The column lifts a measuring arm above its floor stand. Datum: the column's axis and upper end.

- Top: it is bonded into a disc's socket, 25.1 mm wide and 13 mm deep.
- Guide: a housing 57 mm long with a 25.2 mm bore. Travel is 280 mm, from the disc resting on the housing to the column's lower end level with the housing's lower end.
- Drive: a steel rack, 8 wide, 6 high and 331 long, starts at the lower end. Its back lies 10 mm from the axis and is bonded to the column, and one M3 screw also holds it 11 mm above that end.
- Foot: a 16.9 mm plug enters the lower end by 20 mm.
- Load at full height, at the housing's top: 5.5 N m.
- The arm's weight swings round with 0.66 N m. Over the 280 mm between housing and disc this may tilt the top by no more than 0.25 mrad.
- 200 a year, indoors.

The length follows from the neighbours: 280 mm of travel, 57 in the housing and 13 in the socket make 350 mm. A 25 × 4 mm tube of 6061-T6 is sawn to that length, and its 17 mm bore takes the foot's plug.

A slot 8.1 mm wide is milled along one side to a flat 10 mm from the axis. The rack beds on it, with 1.5 mm of wall left beneath. The slot starts at the lower end and stops 15 mm below the top, so the bonded joint keeps a full round surface. One 3.4 mm hole takes the rack's screw.

The slotted section has a second moment of about 12,600 mm⁴. The swinging 0.66 N m tilts the top by 660 × 280 / (69,000 × 12,600) = 0.21 mrad, within the limit without counting the rack. The 5.5 N m gives only about 6 MPa. Anodising gives the sliding surface a hard skin.

The part in build123d (millimetres):

```python
"""Column."""

from collections import namedtuple
from build123d import *

BOND = 0.1
Metric = namedtuple("Metric", "pitch clear head sink")
M = {1.6: Metric(0.35, 1.8, 3, 3.4), 2: Metric(0.4, 2.4, 3.8, 4.2), 3: Metric(0.5, 3.4, 5.5, 6), 4: Metric(0.7, 4.5, 7, 8), 5: Metric(0.8, 5.5, 8.5, 9.5)}
COLUMN, COLUMN_LENGTH = (25, 4), 350
RACK = (6, 8)
RACK_BACK = 10
RACK_LENGTH = 331
RACK_SCREW = 11
UP = (0, 0, 1)


def cut_holes(profile, mouths, out=UP):
    """Cuts a hole of (diameter, depth) corners at each mouth; out points away from the metal."""
    corners = [(0, 0, -profile[0][1]), *[(d / 2, 0, -z) for d, z in profile]] + [(0, 0, -profile[-1][1])] * (profile[-1][0] > 0)
    tool = Solid.revolve(Face(Wire.make_polygon(corners)), 360, Axis.Z)
    add([tool.moved(Location(Plane(mouth, z_dir=out))) for mouth in mouths], mode=Mode.SUBTRACT)


def plain(d, depth, above=0):
    return [(d, -above), (d, depth)]


def tube(d, wall, length):
    """A length of tube that hangs from z = 0."""
    with BuildPart() as piece:
        with BuildSketch():
            Circle(d / 2)
            Circle(d / 2 - wall, mode=Mode.SUBTRACT)
        extrude(amount=-length)
    return piece.part


RACK_SLOT = RACK[1] + BOND

with BuildPart() as column:
    add(tube(*COLUMN, COLUMN_LENGTH))
    with BuildSketch(Plane.YZ.offset(-RACK_BACK)):
        SlotCenterPoint((0, -COLUMN_LENGTH), (0, RACK_LENGTH - COLUMN_LENGTH), RACK_SLOT)
    extrude(amount=-RACK[0], mode=Mode.SUBTRACT)
    cut_holes(plain(M[3].clear, RACK_BACK), [(-RACK_BACK, 0, RACK_SCREW - COLUMN_LENGTH)], (-1, 0, 0))

result = column.part
```
